Please design one half of the roof of a feeding cell's cabinet. It keeps dust and hands out, and carries nothing.

Measure x from the rear wall's outer face, y from the cabinet's middle and z from the top of the supports. The walls end at x 0, x 1,450 and y 535. The supports are the wall headers and three cross beams at x 194, 371 and 1,256, all level at z 0. Two M8 threads wait at x 40 and 1,410, y 495. The other roof half ends at y -50.5. In front of the front wall, an operator's column stands up to z -82. People touch the edges when they lift the roof off. We need 30 a year.

The roof has to close the top, hide the joint with the walls and come off with two screws. Sheet steel of 2 mm, laser-cut and folded, does this without tooling at 30 a year.

The sheet runs from y -50, which leaves a 0.5 mm seam to the other half, to 3 mm beyond the far wall. It also stands 3 mm over front and rear. With 2 mm of metal, that leaves 1 mm of play around the walls. Three edges are folded down to 82 mm over all. They stiffen the sheet and end 2 mm above the column. The seam edge stays flat, because it lies across the beams.

Two 9 mm holes take the M8 screws. The seam and the rims' lower edges have a 0.3 mm chamfer: square, they would be as sharp as the laser leaves them, and a sheet of this size won't go in a tumbler. The rims' upright ends at the two far corners run out into the bends, so they are drawn square and filed to the same 0.3 mm. Then comes powder coat. The sheet has no holes but the two for the screws. Away from the headers and beams, even one of 12 mm would let dust fall into the cell.

CAD program (build123d, mm):

```python
"""Far roof. Here z is counted from the floor: the brief's z 0, the top of the supports, is at 2098."""

import math
from build123d import *

X = Vector(1, 0, 0)
Z = Vector(0, 0, 1)
BOTH = (-1, 1)
CLEAR = {3: 3.4, 4: 4.5, 5: 5.5, 6: 6.6, 8: 9, 10: 11, 16: 17.5}  # ISO 273 medium
PANEL_T = 2
LENGTH, SIDE, HEIGHT = 1450, 535, 2100
ROOF_SEAM, ROOF_RIM, ROOF_LAP = -50, 82, 3
EDGE_BREAK = 0.3  # on the cut edges of sheet that a hand meets
ROOF_BOLTS = [(x, s * (SIDE - 40), HEIGHT) for s in BOTH for x in (40, LENGTH - 40)]


def pegs(points, d, length, along=Z, mode=Mode.ADD):
    """A cylinder from each point."""
    with Locations(*[Plane(Vector(p), z_dir=along) for p in points]):
        Cylinder(d / 2, length, align=(Align.CENTER, Align.CENTER, Align.MIN), mode=mode)


def holes(points, d, depth, along=-Z):
    pegs(points, d, depth, along, Mode.SUBTRACT)


def outline(corners, r=0):
    """A polygon; a third number at a corner, or r, rounds it."""
    points = [c[:2] for c in corners]
    clockwise = sum((b[0] - a[0]) * (b[1] + a[1]) for a, b in zip(points, points[1:] + points[:1])) > 0
    with BuildSketch(mode=Mode.PRIVATE) as sketch:
        Polygon(*points[::-1 if clockwise else 1], align=None)
        for corner in corners:
            if radius := corner[2] if len(corner) > 2 else r:
                fillet(sketch.vertices().sort_by_distance((*corner[:2], 0))[0], radius)
    return sketch.sketch


def folded(path, t, r=None):
    """The section of a sheet bent along path, with the metal on the side to which the path first turns."""
    r, points = r or t, [Vector(*p) for p in path]
    ways = [(b - a).normalized() for a, b in zip(points, points[1:])]
    turns = [math.copysign(1, a.cross(b).Z) for a, b in zip(ways, ways[1:])]
    normals = [Z.cross(way) * turns[0] for way in ways]
    backs = [p + (a + b) * (t / (1 + a.dot(b))) for p, a, b in zip(points, normals[:1] + normals, normals + normals[-1:])]
    radii = [0, *(r + t if turn == turns[0] else r for turn in turns), 0]
    face = [(p.X, p.Y, radius) for p, radius in zip(points, radii)]
    back = [(p.X, p.Y, radius and 2 * r + t - radius) for p, radius in zip(backs, radii)]
    return outline(face + back[::-1])


def pan(plane, us, vs, t, rims, closed=False):
    """A sheet on the plane with its edges folded up along the normal; rims: their heights at low u, high u, low v, high v.
    closed: the rims meet edge to edge, and the corners are welded shut."""
    u0, u1, v0, v1 = (edge + way * 2 * t * bool(rim) for edge, way, rim in zip((*us, *vs), (1, -1, 1, -1), rims))
    extrude(plane * outline([(u0, v0), (u1, v0), (u1, v1), (u0, v1)]), t, dir=plane.z_dir)
    u, v = (u0 + u1) / 2, (v0 + v1) / 2
    edges = [((us[0], v), -plane.x_dir, v1 - v0), ((us[1], v), plane.x_dir, v1 - v0), ((u, vs[0]), -plane.y_dir, u1 - u0), ((u, vs[1]), plane.y_dir, u1 - u0)]
    for (middle, outward, length), rim in zip(edges, rims):
        if rim:
            across = Plane(plane.from_local_coords(middle), x_dir=outward, z_dir=outward.cross(plane.z_dir))
            extrude(across * folded([(-3 * t, 0), (0, 0), (0, rim)], t), length / 2, both=True)
            if closed:
                extrude(across * outline([(-t, 2 * t), (0, 2 * t), (0, rim), (-t, rim)]), length / 2 + t - 0.1, both=True)


def facing_down(z):
    """The plane of a lid whose rims hang down: u is x, v is -y."""
    return Plane((0, 0, z), x_dir=X, z_dir=-Z)


def roof_section(ys, rims, bolts):
    with BuildPart() as roof:
        pan(facing_down(HEIGHT), (-ROOF_LAP, LENGTH + ROOF_LAP), (-ys[1], -ys[0]), PANEL_T, rims)
        holes(bolts, CLEAR[8], PANEL_T)
    return roof.part


with BuildPart() as roof:
    add(roof_section((ROOF_SEAM, SIDE + ROOF_LAP), (ROOF_RIM, ROOF_RIM, ROOF_RIM, 0), ROOF_BOLTS[2:]))
    # The seam and the rims' lower edges; the rims' upright ends at the far corners are filed to match
    touched = lambda edge: min(edge.center().Y - ROOF_SEAM, edge.center().Z - HEIGHT + ROOF_RIM) < 0.01
    chamfer(roof.edges().filter_by(touched), EDGE_BREAK)

result = roof.part
```
